- Outer ring of a motor's turning bell: it holds the magnets and closes their magnetic circuit.
- Fourteen magnets, 5 mm wide, 15 mm long and 1.3 mm thick, are bonded inside with alternating poles, from 9 to 24 mm above the motor's mounting face.
- Warm, each gives about 1.05 T. Half its flux turns left in the ring and half right.
- The cap above has a 34.15 mm spigot, 2.7 mm tall, and a shoulder at 27 mm on which the ring's top edge stops.
- The motor's fixed foot ends at 5 mm and must not be touched.
- Balancing putty, up to 2.5 mm high, needs a place inside, below the magnets.
- Torque 0.6 N m, 13,000 rpm, open to damp air; 8,000 a year.

Only iron can carry the flux, and mild steel does it cheaply. The ring is turned and bored from S235 tube in one chucking, parted off, faced at its lower end and plated against rust.

The wall is 1.6 mm. Half of a 5 mm magnet's width at 1.05 T goes through it: 2.5 × 1.05 / 1.6 = 1.64 T. A 1.2 mm wall would be asked for 2.2 T, more than mild steel takes, and field would leak out. A thicker wall would add weight at the largest radius.

The bore is 34.1 mm to H6, a press fit on the spigot, and a small chamfer at the top leads it on. The ring runs from 5.5 to 27 mm. That clears the fixed foot by 0.5 mm and leaves 3.5 mm of plain bore below the magnets for the putty.

The model, in FreeCAD:

```python
"""Flux ring."""

import FreeCAD as App
import Part
from FreeCAD import Vector

EDGE_BREAK = 0.3
BELL_D, RING_BORE, RING_Z, RING_TOP = 37.3, 34.1, 5.5, 27  # the 1.6 wall carries the warm magnets' flux at under 1.7 T


def circle_edge(shape, radius, z):
    return [e for e in shape.Edges
            if isinstance(e.Curve, Part.Circle)
            and abs(e.Curve.Radius - radius) < 1e-4
            and abs(e.Curve.Center.z - z) < 1e-4]


base = Vector(0, 0, RING_Z)
ring = Part.makeCylinder(BELL_D / 2, RING_TOP - RING_Z, base)
ring = ring.cut(Part.makeCylinder(RING_BORE / 2, RING_TOP - RING_Z, base))
ring = ring.makeChamfer(EDGE_BREAK, circle_edge(ring, BELL_D / 2, RING_Z)
                        + circle_edge(ring, RING_BORE / 2, RING_TOP))

result = ring
Part.show(result)
```
